Design the structural link between two wrist joints whose axes cross at right angles. Datum is the pitch axis.

The roll joint's flange face stands 92 mm away, square to the link. It offers two M4 screws from behind, 20.5 mm either side of its centre and reaching 6 mm past the face, and two 3 mm dowels at ±12 mm that stand out 5 mm. A 3.8 mm cable comes out of the flange's centre and has to get onto the link's face beside the pitch motor.

The pitch joint has a 43.96 mm spigot and takes six M2.5 screws on a 49 mm circle, the first at 30° from the link's centre line. A cover leaves a room 55 mm wide and 22 mm thick round this joint.

Joint torque peaks at 9 N·m. The tool joint, beyond the pitch joint, can stand with its axis square to the link, so allow the same 9 N·m bending across the link. Indoors, 20 a year.

One joint bolts to a face and the other to an edge, which suits a flat plate: 8 mm aluminium 6061-T6, laser-cut. Besides the drilled and tapped holes, only the surfaces that locate something are machined: the 44 mm bore and the butting edge at 92 mm.

Eight millimetres leaves 2 mm of metal each side of an M4 thread in the edge. The threads are 8 mm deep for 6 mm of screw. The dowel holes, 3.02 mm, are reamed in the same edge, so the dowels set the position and the screws only clamp.

The plate is 50 mm wide, with a 27 mm radius round the pitch joint, inside the cover's 55 mm. A notch 8 mm wide and 26 mm deep in the edge lets the cable out of the flange and onto the face. It leaves two legs of 21 × 8 mm: 9,000/(42 × 8²/6) = 20 MPa in bending.

The model, in CadQuery:

```python
"""Wrist plate."""

import cadquery as cq

PITCH = {2: 0.4, 2.5: 0.45, 3: 0.5, 4: 0.7, 5: 0.8, 6: 1, 8: 1.25, 10: 1.5}
CLEAR = {2: 2.4, 2.5: 2.9, 3: 3.4, 4: 4.5, 5: 5.5, 6: 6.6, 8: 9}
od, can, thickness = 54, 44, 8
link_pcd, link_n, link_start, link_m = 49, 6, 30, 2.5
PLATE_SCREWS = (20.5, -20.5)
BUTT_DOWELS, BUTT_DOWEL = (12, -12), (3, 10)  # they locate a link plate's milled edge
WRIST_REACH = 92
WRIST_PLATE_W = 50


def hole_cutter(y, section):
    """A round cutter into the milled edge, from (depth, radius) points."""
    return (
        cq.Workplane("XY", origin=(reach, y, thickness / 2))
        .polyline([(-depth, r) for depth, r in section])
        .close()
        .revolve(360, (0, 0, 0), (1, 0, 0))
    )


def tap(y, m, depth):
    """Taps a metric coarse thread; a blind one is drilled three pitches deeper."""
    d = round(m - PITCH[m], 2)
    end = depth + 3 * PITCH[m]
    return hole_cutter(
        y, [(0, 0), (0, m / 2), (depth, m / 2), (depth, d / 2), (end, d / 2), (end + 0.3 * d, 0)]
    )


def dowel_hole(y):
    d = BUTT_DOWEL[0] + 0.02
    depth = BUTT_DOWEL[1] / 2 + 1.5
    return hole_cutter(y, [(0, 0), (0, d / 2), (depth, d / 2), (depth + 0.3 * d, 0)])


reach = WRIST_REACH
notch = 26

plate = (
    cq.Workplane("XY")
    .circle(od / 2)
    .extrude(thickness)
    .union(
        cq.Workplane("XY").box(reach, WRIST_PLATE_W, thickness, centered=(False, True, False))
    )
    # way out for the cable
    .cut(cq.Workplane("XY", origin=(reach, 0, 0)).slot2D(2 * notch, 8).extrude(thickness))
    .cut(cq.Workplane("XY").circle(can / 2).extrude(thickness))
    .cut(
        cq.Workplane("XY")
        .polarArray(link_pcd / 2, link_start, 360, link_n)
        .circle(CLEAR[link_m] / 2)
        .extrude(thickness)
    )
)

# The screws' and the dowels' holes in the plate's milled edge.
for y in PLATE_SCREWS:
    plate = plate.cut(tap(y, 4, 8))
for y in BUTT_DOWELS:
    plate = plate.cut(dowel_hole(y))

result = plate
```
